Each wheel of a 120 kg indoor robot turns on its own 20 mm axle, and this part carries that axle's bearings in the chassis wall. Take the wall's outer face as zero, outward positive.
- Wall: steel, 3 mm thick, with a 54.3 mm hole. Four M6 x 12 screws come from outside, on a 72 mm circle.
- Bearings: two sealed 6004 (20 x 42 x 12), with a static rating of 5 kN each.
- Wheel: its hub begins at 30, and the tyre's middle is at 56.
- Chain sprocket: begins at −46. Its chain pulls with up to 2,630 N, as far in as −68.

With 5 kg on its arm, the robot can at worst lean its whole weight, 1,230 N, on a single wheel. Floors are mopped and wet. Eight a year.

The wheel hangs outside its bearings, so their spacing settles the load. I put them at the two ends of a 52 mm barrel, from −40 to 12, which sets their centres 40 mm apart. From the wheel, the outer one then carries 1,230 × 90/40 = 2.8 kN and the inner one 1.5 kN, both under 5 kN. At full pull the chain alone puts 2,630 × 74/40 = 4.9 kN on the inner one. That case is rare and brief, but it uses up the rating.

The part is round, so it is turned from 6061-T6 in two chuckings, one for each bearing seat. The seats are 41.98 mm, a light press. Between them the bore narrows to 37 mm and gives each bearing a shoulder.

The 54 mm barrel passes through the wall's hole and centres in it. An 88 mm flange, 10 mm thick, bears on the wall's inner face. The screws come from outside, so their threads are in this flange, tapped right through: an M6 x 12 gets 9 mm of thread. Anodising resists wet floors, with the seats masked to keep their size.

The model, in CadQuery:

```python
"""Axle housing."""

import cadquery as cq

SIDE_T = 3
AXLE_BEARING = (20, 42, 12)  # 6004
BOSS_D, BOSS_IN, BOSS_OUT, BOSS_FLANGE, BOSS_FLANGE_T, BOSS_PCD = 54, -40, 12, 88, 10, 72
PRESS = 0.02
THREAD_D = 6

seat_d, width, back = AXLE_BEARING[1] - PRESS, AXLE_BEARING[2], -SIDE_T - BOSS_FLANGE_T

boss = (
    cq.Workplane("XY", origin=(0, 0, BOSS_IN))
    .circle(BOSS_D / 2)
    .extrude(BOSS_OUT - BOSS_IN)
    .edges("%CIRCLE")
    .chamfer(1)
)
flange = (
    cq.Workplane("XY", origin=(0, 0, back))
    .circle(BOSS_FLANGE / 2)
    .extrude(BOSS_FLANGE_T)
    .edges("%CIRCLE")
    .chamfer(0.5)
)
housing = boss.union(flange)

# bearing seats at both ends, with a shoulder between them
housing = housing.faces(">Z").workplane().cboreHole(seat_d - 5, seat_d, width)
housing = housing.faces("<Z").workplane().hole(seat_d, width)
housing = housing.faces("<Z or >Z").edges(cq.selectors.RadiusNthSelector(0)).chamfer(0.5)

# tapped holes through the flange
housing = (
    housing.copyWorkplane(cq.Workplane("XY", origin=(0, 0, -SIDE_T)))
    .polarArray(BOSS_PCD / 2, 45, 360, 4)
    .hole(THREAD_D, BOSS_FLANGE_T)
)

result = housing
```
